Between a robot arm's elbow joint and its forearm, one piece turns a right-angled corner and lets two wire bundles through; distances count from where the two axes cross. The joint's 88 mm flange (87.1 mm over its last 3 mm) enters to 44 mm and has 16 radial countersunk M3 screws at 49 mm, the forearm's 64 mm flange (63.1 mm) enters to 60 mm and has 16 at 65 mm, and each carries an O-ring 1.5 mm behind its leading face and a 3 mm pin on the inside of the corner, between two screws but 2.5 mm outside them. Over the ends go a 96.8 mm seal ring and a 73 mm trim ring, the joint's housing starts 4.3 mm outside the screws with a 94 mm recess 1.7 mm deep, the peak torque is 107 N m, splashes occur, and the yearly need is 1,000.

A curved, hollow corner can't be milled out from its two ends, so the bend is cast in A356 round a sand core. A permanent mould suits 1,000 a year. Both sockets are then machined and the outside is painted.

The section changes smoothly from 100 mm across at the joint to 80 mm at the forearm. Its wall is mostly 4 mm, where 107 N m bends it with only about 107,000 / (π × 40² × 4) = 5 MPa, so strength doesn't ask for more.

Toward the ends the wall grows to 8.5 and 10.5 mm. That leaves metal for the socket bores and a shoulder for each flange to stop on, though the shoulder thins out on the inside of the corner.

At the forearm the torque acts as bending, and the most loaded of 16 screws takes 2 × 107 / (16 × 0.032) = 418 N. Eight screws would double that. Each bore narrows behind the screws, so the O-ring is squeezed only once it is past their holes.

CAD program (CadQuery, mm):

```python
"""Elbow bend."""

import cadquery as cq

CLEARANCE = {2.5: 2.9, 3: 3.4, 4: 4.5, 5: 5.5, 6: 6.6, 8: 9}
LEAD_IN = 0.5
LIP_BACK, LIP_FRONT, NOSE = 4, 3.8, 5.5
REBATE = 1.6
NOSE_STEP = 3.4
SOCKET_WALL = 6
SOCKET_DEPTH = 5
RING_SCREW = 3
RING_HEAD = 6.7
RING_SINK = 0.15
SINK_RUN_OUT = 1
RING_DEBURR = 3.9
KEY_SLOT = 3.05
KEY_FLOOR = 0.7
SEAL_STEP = 0.4
SEAL_RAMP = (-2.1, -2.8)


class Joint:
    """One size of joint."""

    def __init__(self, radius, ring_screws):
        self.radius = radius
        self.ring_screws = ring_screws
        self.socket_r = self.radius - SOCKET_WALL
        self.socket_seal_r = self.socket_r - SEAL_STEP


ELBOW = Joint(radius=50, ring_screws=16)
FOREARM_ROOT = Joint(radius=38, ring_screws=16)  # a socket of the wrist's size that carries the elbow's torque
BEND_OUT, BEND_BRANCH, BEND_END_R = 49, 65, 40
BEND_ROWS = (((-50, -45), (50, -45), 50, 8.5), ((-48, -25), (50.2, -44), 49.2, 4.6), ((-41, -4), (50.8, -43), 47.4, 4),
             ((-28.5, 17), (52, -42), 45.2, 4), ((-10, 32), (53.6, -41.2), 43.4, 4), ((13, 39), (55.6, -40.6), 42, 4),
             ((37, 40.5), (58, -40.2), 40.8, 5), ((61, 40), (61, -40), BEND_END_R, 10.5))


def socket_lip(j):
    """The socket's lip, from the foot of its rebate over the nose to the floor of its bore."""
    rebate, nose = j.radius - REBATE, j.radius - NOSE_STEP
    corners = [(rebate, -LIP_BACK), (rebate, LIP_FRONT), (nose, LIP_FRONT), (nose, NOSE),
               (j.socket_r + LEAD_IN, NOSE), (j.socket_r, NOSE - LEAD_IN),
               (j.socket_r, SEAL_RAMP[0]), (j.socket_seal_r, SEAL_RAMP[1]), (j.socket_seal_r, -LIP_BACK)]
    return cq.Workplane("XZ").polyline(corners).close().revolve(360, (0, 0, 0), (0, 1, 0))


def countersunk_ring(j):
    """The lip's screw holes, deburred in the bore, and the slot for the flange's pin."""
    slot = (
        cq.Workplane("XY", origin=(j.socket_r, 0, KEY_FLOOR))
        .box(2 * SOCKET_WALL, KEY_SLOT, NOSE, centered=(True, True, False))
    )
    hole_r = CLEARANCE[RING_SCREW] / 2
    sink_r = RING_HEAD / 2 + RING_SINK + SINK_RUN_OUT
    deburr_r = RING_DEBURR / 2 + 0.1
    start = j.socket_r - 0.1
    depth = j.radius - REBATE + SINK_RUN_OUT - start
    screw = (
        cq.Workplane("XY")
        .polyline([(0, 0), (0, deburr_r), (deburr_r - hole_r, hole_r),
                   (depth - (sink_r - hole_r), hole_r), (depth, sink_r), (depth, 0)])
        .close()
        .revolve(360, (0, 0, 0), (1, 0, 0))
        .val()
    )
    screws = (
        cq.Workplane("XY")
        .polarArray(start, 180 / j.ring_screws, 360, j.ring_screws)
        .eachpoint(lambda place: screw.moved(place))
    )
    return slot.union(screws)


def cast_socket(body, j, at):
    """A socket on a casting whose skin ends LIP_BACK short of the plane at."""
    bore = cq.Workplane("XY").circle(j.socket_seal_r).extrude(-SOCKET_DEPTH)
    return (
        body.union(cq.Workplane(obj=socket_lip(j).val().moved(at)))
        .cut(cq.Workplane(obj=bore.val().moved(at)))
        .cut(cq.Workplane(obj=countersunk_ring(j).val().moved(at)))
    )


BEND_SOCKETS = ((ELBOW, cq.Location((0, 0, -BEND_OUT), (180, 0, 0))),
                (FOREARM_ROOT, cq.Location((BEND_BRANCH, 0, 0), (0, 90, 0))))


def bend_body(walls=0.0):
    """The skin, or with walls = 1 the room inside it."""
    outlines = []
    for (outer_x, outer_z), (inner_x, inner_z), half_width, wall in BEND_ROWS:
        outer, inner, wall = cq.Vector(outer_x, 0, outer_z), cq.Vector(inner_x, 0, inner_z), wall * walls
        across = inner - outer
        outlines.append(cq.Wire.makeEllipse(across.Length / 2 - wall, half_width - wall, (outer + inner) * 0.5,
                                            cq.Vector(-across.z, 0, across.x), across))
    return cq.Workplane(obj=cq.Solid.makeLoft(outlines))


def make_elbow_bend():
    bend = bend_body().cut(bend_body(1))
    for j, at in BEND_SOCKETS:
        bend = cast_socket(bend, j, at)
    return bend


result = make_elbow_bend()
```
